Background: a 20 g pendulum swings 30 degrees each way in a table-top sculpture, some 40,000 times a day. We need its pivot shaft, two a year. All positions count from the shaft's middle, along its axis.

Requirements:
- Two ball bearings, 3 mm bore, 7 mm outside, 3 mm wide, carry it. They sit in seats whose floors are 8.5 mm to either side. Each floor has a 5.2 mm hole through its middle, so it touches only the bearing's outer ring.
- Total end play 0.2 mm. The bearings are too small to be pressed on.
- The pendulum's rod has an M3 thread and crosses the axis at right angles, at the middle. Turning the rod must set its height in steps finer than 1 mm.
- The pendulum's plates grip the rod and fit round the shaft with an 8.1 mm hole, from 1.5 mm on one side of the middle to 4.5 mm on the other.
- The bearings' holders have inner faces 5.5 mm to either side; nothing that turns may rub on them.
- Dry indoor air.

Everything but the rod's hole is round about one axis, so this is a turned part. Brass C360 cuts cleanly and takes a fine cross thread.

The middle is a barrel 7.9 mm in diameter, with 0.2 mm of play in the plates' hole. It is 9 mm long, so it reaches the plates' outer face and stays 1 mm inside the holders' faces. An M3 hole is tapped straight across it. The 7.9 mm of thread holds the rod well, and one turn moves it 0.5 mm.

On each side a 4.2 mm shoulder runs out to 5.4 mm from the middle. It is that small so that it touches only the bearing's inner ring. With 3 mm bearings, the outer faces come to 8.4 mm, which leaves 0.1 mm to each seat's floor.

The journals are 2.98 mm, to leave room for retaining compound in place of a press fit. They end flush with the bearings at 8.4 mm. When the end play brings a bearing against its seat's floor, the journal faces the 5.2 mm hole there, so it can't touch the seat. The ends have 0.4 mm chamfers.

The model, in build123d:

```python
"""Arbor. The pivot. The rod screws through it, which sets the rod's height."""

from build123d import *

THIN = 3
EDGE = 0.4  # chamfer of turned pieces
M3 = 3
MAST_GAP = 20
MAST_IN = MAST_GAP / 2
CHEEK_T = 4.5  # thickness of a bearing's holder, faced to size
CHEEK_IN = MAST_IN - CHEEK_T
BEARING_W = 3
END_PLAY = 0.2
BEARING_X = CHEEK_IN - END_PLAY / 2
JOURNAL_D = 2.98  # room for retaining compound; a press fit would bind so small a bearing
ARBOR_D = 7.9
ARBOR_SHOULDER_D = 4.2
CARRIER_W = 3 * THIN

with BuildPart() as arbor:
    Cylinder(ARBOR_D / 2, CARRIER_W)
    chamfer(arbor.edges().filter_by(GeomType.CIRCLE), EDGE)
    Cylinder(ARBOR_SHOULDER_D / 2, 2 * BEARING_X)
    Cylinder(JOURNAL_D / 2, 2 * (BEARING_X + BEARING_W))
    ends = arbor.edges().filter_by(GeomType.CIRCLE).sort_by(Axis.Z)
    chamfer([ends[0], ends[-1]], EDGE)
    with Locations(Rot(90, 0, 0)):
        Cylinder(M3 / 2, 2 * ARBOR_D, mode=Mode.SUBTRACT)

result = arbor.part
```
